Between a shoulder drive and the hollow cone that carries the arm we need a connecting piece, 40 a year.

Datum: the drive's axis, at its output face; z points out to the arm, mm.

- Output: 38 diameter, centring bore 14 and at least 2 deep, four M4 threads on circle 28 at 45°.
- Cone: its base, 124 across, lies at z = 6. It has a 50 mm recess, 7 deep, and M4 threads at (±44, ±14.5). The cone is closed in front, so its screws can only be reached from the drive's side.
- A fixed seat stands at z = −0.5, but leaves the places behind those four threads open. A fixed ring of 114 bore surrounds the joint.
- A 4 mm cable loom passes along the axis and twists as the joint turns.

The joint gives 30 N m at its peak. An arm held out sideways with its load tilts the piece with about 17 N m.

The cone can't be screwed to the drive directly, since nobody reaches its inside. So the disc goes on first, with four countersunk M4 screws from the front. The cone follows, held by four more whose heads lie flush in the disc's back. Flush heads matter: the fixed seat is only 0.5 mm away.

I turn it from 7075 bar, 112 mm across, which leaves 1 mm to the ring. It is 6 mm thick, the distance from output to cone.

Both registers are turned on it: a 13.96 mm pilot, 2 mm deep, for the output, and a 49.96 mm rim, 1.5 mm high, for the cone's recess. At 30 N m each output screw's share is 30 / (4 × 0.014) = 536 N, which the clamped faces carry by friction.

The 7 mm bore has a 1 mm chamfer on the arm's side, where the loom bends away.

CAD program (CadQuery, mm):

```python
"""Shoulder disc. z points out to the arm; the drive's output face lies at z = -62 here, not at 0."""

import cadquery as cq

CLEAR = {2.5: 2.9, 3: 3.4, 4: 4.5, 5: 5.5, 6: 6.6, 8: 9}  # ISO 273 medium
SUNK_HEAD = 2.24
SLIP = 0.04
PILOT_H = 2
OUT_PILOT = 14  # the output's centring bore
OUT_CIRCLE = 28  # link to output
SEAT_Z = -62.5
CONE_BASE = -56

z0, pilot = SEAT_Z + 0.5, (OUT_PILOT - SLIP) / 2
rim = 25 - SLIP / 2

disc = (
    cq.Workplane("XZ")
    .polyline([
        (3.5, z0 - PILOT_H + 0.3), (3.8, z0 - PILOT_H),
        (pilot - 0.3, z0 - PILOT_H), (pilot, z0 - PILOT_H + 0.3),
        (pilot, z0),
        (56 - 0.4, z0), (56, z0 + 0.4),
        (56, CONE_BASE - 0.4), (56 - 0.4, CONE_BASE),
        (rim, CONE_BASE),
        (rim, CONE_BASE + 1.5 - 0.4), (rim - 0.4, CONE_BASE + 1.5),
        (21, CONE_BASE + 1.5), (21, CONE_BASE),
        (3.5 + 1, CONE_BASE), (3.5, CONE_BASE - 1),
    ])
    .close()
    .revolve(360, (0, 0, 0), (0, 1, 0))
)

# Clearance holes for ISO 10642 screws
top = cq.Workplane("XY", origin=(0, 0, CONE_BASE))
disc = (
    disc.copyWorkplane(top)
    .polarArray(OUT_CIRCLE / 2, 45, 360, 4)
    .cskHole(CLEAR[4], SUNK_HEAD * 4, 90)
)

UPSIDE_DOWN = cq.Plane(origin=(0, 0, z0), xDir=(1, 0, 0), normal=(0, 0, -1))
disc = (
    disc.copyWorkplane(cq.Workplane(UPSIDE_DOWN))
    .rarray(2 * 44, 2 * 14.5, 2, 2)
    .cskHole(CLEAR[4], SUNK_HEAD * 4, 90)
)

result = disc
```
